The lid of a drone motor's rotor joins magnets, shaft and propeller, and spins at up to 6,200 rpm with 118 N of lift and 3 N m. Measured down from the propeller's seat, the magnet ring, 70 mm outside and 66.8 inside, begins at 8 mm, its magnets at 11 and the upper bearing's inner ring, 13.8 across, at 9.5; the 10.004 mm shaft has a 14 mm head that rests on the seat, and a screw at its far end draws lid and bearing rings together. Propellers bolt on with four M3 screws on a 23 mm circle or, turned by 45°, on a 26 mm one; the fixed parts below, 62 mm across with a 19 mm opening in the middle, reach up to 8 mm, the windings need air, mud and spray are about, and 18,000 lids are needed a year.

Ribs, bosses and a grooved rim would be slow to cut from bar 18,000 times a year, so the lid is die-cast in A380 and only its working faces and holes are machined. Spigot, bore and hub are turned from the faced propeller seat, which keeps magnets and propeller square to the shaft.

The hub reaches down 9.5 mm to the bearing's inner ring, so the end screw clamps metal on metal. The 10.03 mm bore leaves the shaft a thin bond line. A 66.74 mm spigot, 2 mm high, centres the magnet ring; its bond carries 3 N m at about 0.3 MPa, and the shaft needs to pass no torque.

The top is 2.5 mm thick, with twelve radial ribs beneath. Eight bosses give the M3 screws over 6 mm of thread, in both patterns, and stay clear of the fixed parts. Twelve 2 mm vents open into a groove round the rim, so air can leave sideways while the top stays all but closed to spray.

CAD program (build123d, mm):

```python
"""Bell cap. Z points up, and the propeller's seat lies at z = 44."""

import math
from functools import cache
from build123d import *

RIB_DRAFT = 0.6
RIB = 1.4
DECK_Z = 13
SPIGOT_H = 1.5
BEARING_BORE = 10
BEARING_W = 6
RACE_D = 13.8
RECESS_Z = DECK_Z - SPIGOT_H - 0.5  # the floor under the lower bearing's spring; SPIGOT_H belongs to the fixed parts, not to the lid
SPRING_H = 1.2  # height of the spring under the lower bearing
BEARINGS_Z = (RECESS_Z + SPRING_H, 28.5)
BELL_D = 70
BELL_SEAM = 36
BELL_TOP = 44
YOKE_BORE = 66.8
CAP_SPIGOT_Z, CAP_BOSS_Z, CAP_T, VENT_Z = 34, 37.2, 2.5, 39.7
HUB_SCREW_R, SPARE_SCREW_R = 11.5, 13
CAP_BORE = BEARING_BORE + 0.03


def sin(a):
    return math.sin(math.radians(a))


def cos(a):
    return math.cos(math.radians(a))


def tan(a):
    return math.tan(math.radians(a))


def turned(point, angle):
    return (point[0] * cos(angle) - point[1] * sin(angle), point[0] * sin(angle) + point[1] * cos(angle))


def ring_of(radius, count, start=0):
    return [turned((radius, 0), start + 360 * k / count) for k in range(count)]


def anticlockwise(points):
    area = sum(a[0] * b[1] - b[0] * a[1] for a, b in zip(points, points[1:] + points[:1]))
    return points if area > 0 else points[::-1]


def inset(points, by):
    """A polygon with every side moved inward."""
    points, moved = anticlockwise(points), []
    for a, b, c in zip(points[-1:] + points[:-1], points, points[1:] + points[:1]):
        n, m = (Vector(p[1] - q[1], q[0] - p[0]).normalized() for p, q in ((a, b), (b, c)))
        step = (n + m) * (by / (1 + n.dot(m)))
        moved.append((b[0] + step.X, b[1] + step.Y))
    return moved


HUB_SCREWS, SPARE_SCREWS = ring_of(HUB_SCREW_R, 4, 45), ring_of(SPARE_SCREW_R, 4)
VENTS = range(15, 360, 30)


def tiers(*levels, on=Plane.XY):
    """A solid with flat faces through (outline, height) levels."""
    rings = [[on.from_local_coords((*p, z)) for p in anticlockwise(points)] for points, z in levels]
    sides = [[a[k - 1], a[k], b[k], b[k - 1]] for a, b in zip(rings, rings[1:]) for k in range(len(a))]
    return Solid(Shell([Face(Wire.make_polygon(corners)) for corners in (rings[0], *sides, rings[-1])]))


def drafted(points, z0, z1, angle, on=Plane.XY):
    """The outline at z0, drawn to z1 and narrowing by the angle; a negative angle widens."""
    return tiers((points, z0), (inset(points, abs(z1 - z0) * tan(angle)), z1), on=on)


def lathe(profile, on=Plane.XY):
    """A solid of revolution from (radius, height) corners, about the plane's normal."""
    with BuildPart() as solid:
        with BuildSketch(Plane(on.origin, x_dir=on.x_dir, z_dir=-on.y_dir)):
            Polygon(*anticlockwise(profile), align=None)
        revolve(axis=Axis(on.origin, on.z_dir))
    return solid.part


def pin(d, z0, z1, angle=0, at=(0, 0), on=Plane.XY):
    """A boss or core pin of diameter d at z0, narrowing toward z1."""
    spot = Plane(on.from_local_coords((*at, 0)), x_dir=on.x_dir, z_dir=on.z_dir)
    return lathe([(0, z0), (d / 2, z0), (d / 2 - abs(z1 - z0) * tan(angle), z1), (0, z1)], spot)


def rib(a, b, z0, z1, thick=RIB, angle=RIB_DRAFT, on=Plane.XY):
    """A rib from a to b, with its tip at z0 and its root at z1."""
    n = Vector(a[1] - b[1], b[0] - a[0]).normalized() * thick / 2
    return drafted([(p[0] + s * n.X, p[1] + s * n.Y) for p, s in ((a, -1), (b, -1), (b, 1), (a, 1))], z0, z1, -angle, on)


BEARING_TOP = BEARINGS_Z[1] + BEARING_W
CAP_SPIGOT_R = YOKE_BORE / 2 - 0.03
STOCK, SPIGOT_LEAD_IN = 0.4, 0.4  # machining stock on the cast rotor pieces


def cap_core():
    return pin(BEARING_BORE - 1, BEARING_TOP - 1, BELL_TOP + STOCK, 3)


@cache
def make_bell_cap(machined=True):
    """The rotor's lid: a rim with a vented groove, fan ribs, and a hub for the shaft and two patterns of propeller screws."""
    r, under, stock = BELL_D / 2, BELL_TOP - CAP_T, STOCK * (not machined)
    spigot = [(CAP_SPIGOT_R, CAP_SPIGOT_Z + SPIGOT_LEAD_IN), (CAP_SPIGOT_R - SPIGOT_LEAD_IN, CAP_SPIGOT_Z)] if machined else [(CAP_SPIGOT_R + stock, CAP_SPIGOT_Z)]
    with BuildPart() as cap:
        add(lathe([(0, BELL_TOP + stock), (r - 0.6 - stock, BELL_TOP + stock), (r, BELL_TOP - 0.6), (r, VENT_Z + 1.5), (r - 1.5, VENT_Z + 1.2), (r - 1.5, VENT_Z - 1.2), (r, VENT_Z - 1.5), (r, BELL_SEAM - stock),
                   (CAP_SPIGOT_R + stock, BELL_SEAM - stock), *spigot, (r - 3.2, CAP_SPIGOT_Z), (r - 3.7, under), (8, under), (7.7, CAP_BOSS_Z),
                   (RACE_D / 2, CAP_BOSS_Z - 0.5), (RACE_D / 2 - 0.2, BEARING_TOP - stock), (0, BEARING_TOP - stock)]))
        add([rib(turned((7, 0), a), turned((r - 3, 0), a), VENT_Z - 1.5, under + 0.5, 1.5, 4) for a in range(0, 360, 30) if a % 90 == 0]
            + [rib(turned((18, 0), a), turned((r - 3, 0), a), VENT_Z - 1.5, under + 0.5, 1.5, 4) for a in range(0, 360, 30) if a % 90])
        add([pin(d, CAP_BOSS_Z + 0.2, under + 0.5, -4, at) for d, places in ((7.4, HUB_SCREWS), (6, SPARE_SCREWS)) for at in places])
        if machined:
            add([pin(CAP_BORE, 30, 50), *[pin(3, 30, 50, at=at) for at in HUB_SCREWS + SPARE_SCREWS]], mode=Mode.SUBTRACT)
            add([Rot(0, 0, a) * pin(2, r - 5, r, at=(0, VENT_Z), on=Plane.YZ) for a in VENTS], mode=Mode.SUBTRACT)
        else:
            add(cap_core(), mode=Mode.SUBTRACT)
    return cap.part


result = make_bell_cap()
```
